- Middle step of a small toy gear train: takes drive from a motor pinion and passes it on, turning freely on a shaft that serves another stage.
- Datum: the end of a fixed sleeve on that shaft, a smooth 2.2 mm nose; distances run along the shaft away from it.
- Shaft: steel, 1.2 mm. The next part on it, a flat gear face, lies at 4.4 mm. Leave 0.2 mm of float at each end.
- Driving pinion: acetal, 8 teeth, shift +0.4, tip 4.25 mm, on a parallel axis 7 mm away, teeth from −0.8 to 2.0 mm.
- Driven gear: acetal, 27 teeth, shift −0.4, tip 11.45 mm, on that same parallel axis, from 2.5 to 3.5 mm, floating 0.35 mm each way against the datum.
- Module 0.4, 20°; each mesh reduces 3.375:1.
- About 3,560 rpm, dry; at worst 2.1 mN m when both of the toy's wheels are forced until they slip, at 12 mN m each, two meshes further on.
- 200,000 a year.

The two ratios call for 27 teeth on one end and 8 on the other. Moulded as one piece, both rows and the bore sit in the same mould half and run true. PA6 is chosen because both mates are acetal, and unlike plastics run better dry.

The large wheel is 1 mm wide, which leaves 1.3 mm to the driven gear, enough for both floats. Its teeth are thinned by 0.07 mm for backlash. At the worst float the pinion end still covers 0.85 mm of the driven gear's 1 mm width.

Overall length is 4.0 mm in the 4.4 mm space. The bore is 1.26 mm, giving 0.06 mm of play.

At the pinion end a smooth nose, 2.2 mm across and 0.3 mm high, keeps tooth ends off the neighbouring gear. On the other face the gate is sunk in a 0.3 mm deep well. It starts 1.3 mm from the axis, outside the sleeve's 1.1 mm nose radius, so a gate stub can't rub.

CAD program (CadQuery, mm):

```python
"""First gear. z = 0 is the large wheel's outer face, 0.2 from the sleeve's end (the brief's datum) at mid float; z runs away from the sleeve."""

import math
import cadquery as cq

LEAD_IN = 0.3
AXLE_D = 1.2
MOTOR_Y = 5.5
MODULE, PINION_TEETH, GEAR_TEETH, SHIFT, PRESSURE_ANGLE, BACKLASH = 0.4, 8, 27, 0.4, 20, 0.07
PINION_TIP_D, GEAR_TIP_D, TIP_CLEARANCE = 4.25, 11.45, 0.12  # contact ratio 1.25; 1.1 when play and scatter part the gears by 0.16
CENTRES = MODULE * (PINION_TEETH + GEAR_TEETH) / 2
GEAR_W, OUTPUT_W, GEAR_PLAY, GEAR_FLOAT = 1, 1.2, 0.06, 0.2
OUTPUT_GAP, GEAR_GAP = 0.9, 1.3  # on each side of the output gear's wheel, and between the two loose wheels: 0.3 is left at the worst float and tilt
THRUST_D, THRUST_H = 2.2, 0.3  # a smooth nose inside the teeth's roots is all that runs against the next wheel's face
GATE_R, GATE_WELL_D, GATE_WELL_H = 1.9, 1.2, 0.3  # the gate's stub stays in a well, outside that nose
OUTPUT_GEAR_Y = MOTOR_Y + OUTPUT_GAP + OUTPUT_W  # each cluster is placed by the outer face of its wheel
SECOND_GEAR_Y = OUTPUT_GEAR_Y + OUTPUT_GAP + GEAR_W
FIRST_GEAR_Y = SECOND_GEAR_Y + GEAR_GAP + GEAR_W
FIRST_L = FIRST_GEAR_Y - OUTPUT_GEAR_Y - GEAR_FLOAT


def polar(radius, degrees):
    return radius * math.cos(math.radians(degrees)), radius * math.sin(math.radians(degrees))


def lead_in(bore, mouth, way):
    """A cone that opens a bore at the height `mouth`; the bore runs up from there (way 1) or down (-1)."""
    return cq.Solid.makeCone(
        bore / 2 + LEAD_IN / 2, bore / 2 - LEAD_IN / 3, 1.5 * LEAD_IN, cq.Vector(0, 0, mouth), cq.Vector(0, 0, way)
    )


def toothed(teeth, shift, tip_d, mate_tip_d, thinned):
    """Involute spur outline with a tooth on +x; its round roots clear the mate's tips, and its teeth are `thinned` for backlash."""
    pitch_r, pressure = MODULE * teeth / 2, math.radians(PRESSURE_ANGLE)
    base_r, root_r, tip_r = pitch_r * math.cos(pressure), CENTRES - mate_tip_d / 2 - TIP_CLEARANCE, tip_d / 2
    thickness = MODULE * (math.pi / 2 + 2 * shift * math.tan(pressure)) - thinned

    def half_angle(radius):
        angle = math.acos(min(base_r / radius, 1))
        return math.degrees(thickness / 2 / pitch_r + math.tan(pressure) - pressure - math.tan(angle) + angle)

    flank_r = (2 * base_r + tip_r) / 3
    foot, flank, tip = half_angle(base_r), half_angle(flank_r), half_angle(tip_r)
    outline = cq.Workplane("XY").moveTo(*polar(base_r, -foot))
    for k in range(teeth):
        middle = k * 360 / teeth
        outline = (
            outline.threePointArc(polar(flank_r, middle - flank), polar(tip_r, middle - tip))
            .threePointArc(polar(tip_r, middle), polar(tip_r, middle + tip))
            .threePointArc(polar(flank_r, middle + flank), polar(base_r, middle + foot))
            .threePointArc(polar(root_r, middle + 180 / teeth), polar(base_r, middle + 360 / teeth - foot))
        )
    return outline.close()


def pinion_outline():
    return toothed(PINION_TEETH, SHIFT, PINION_TIP_D, GEAR_TIP_D, 0)


def gate_well():
    return cq.Solid.makeCone(
        GATE_WELL_D / 2, GATE_WELL_D / 2 - GATE_WELL_H / 3, GATE_WELL_H, cq.Vector(GATE_R, 0, 0), cq.Vector(0, 0, 1)
    )


def cluster_gear(bore, width, length, nose=THRUST_H):
    """A wheel with a pinion on it, which ends in a thrust nose."""
    return (
        toothed(GEAR_TEETH, -SHIFT, GEAR_TIP_D, PINION_TIP_D, BACKLASH)
        .extrude(width)
        .rotate((0, 0, 0), (0, 0, 1), 180 / GEAR_TEETH)
        .union(pinion_outline().extrude(length - nose))
        .union(cq.Workplane("XY").circle(THRUST_D / 2).extrude(length))
        .cut(gate_well())
        .cut(cq.Workplane("XY").circle(bore / 2).extrude(length))
        .cut(lead_in(bore, length, -1))
    )


def make_first_gear():
    return cluster_gear(AXLE_D + GEAR_PLAY, GEAR_W, FIRST_L)


result = make_first_gear()
```
